A control panel stands on a 40 mm square post at the back of a tracked carrier, and the foot of that post has to be tied to the frame. The nearest frame member is a 40 mm square cross tube at the same height, 430 mm above the ground, whose rear face lies 110 mm ahead of the post's front face. A person leaning on the panel pushes the foot with up to 1.8 kN in any horizontal direction; 60 are needed a year, for outdoor use.

A push along the gap only squeezes or pulls this piece, so the sideways push decides. It comes through the post's middle, 20 mm behind its front face, and bends the stay as a bracket from the cross tube: 1,800 N x 130 mm = 234 Nm. A 40 x 40 x 2 tube in S235, with a section modulus of 3,470 mm³, then sees 67 MPa at its root, against a yield of 235 MPa. A flat bar would do for the straight push, but it would be weak sideways.

The 40 mm section also matches the cross tube in height and the post in width, so each end can be welded all round.

It is simply a 110 mm length with two square saw cuts. Both ends are shut by the faces they butt against, so it needs no caps. It gets its paint with the frame.

The model, in FreeCAD:

```python
"""Post stay."""

import FreeCAD as App
import Part
from FreeCAD import Vector

RAIL = (40, 40, 2)
TUBE = RAIL[0]
DECK_L = 2000
TIE_X = 870

(w, h, wall), length = RAIL, DECK_L / 2 - TIE_X - TUBE / 2


def rounded_bar(width, height, radius):
    bar = Part.makeBox(length, width, height, Vector(0, -width / 2, -height / 2))
    long_edges = [e for e in bar.Edges if e.BoundBox.XLength > length / 2]
    return bar.makeFillet(radius, long_edges)


outer = rounded_bar(w, h, 2 * wall)
inner = rounded_bar(w - 2 * wall, h - 2 * wall, wall)

result = outer.cut(inner)
Part.show(result)
```
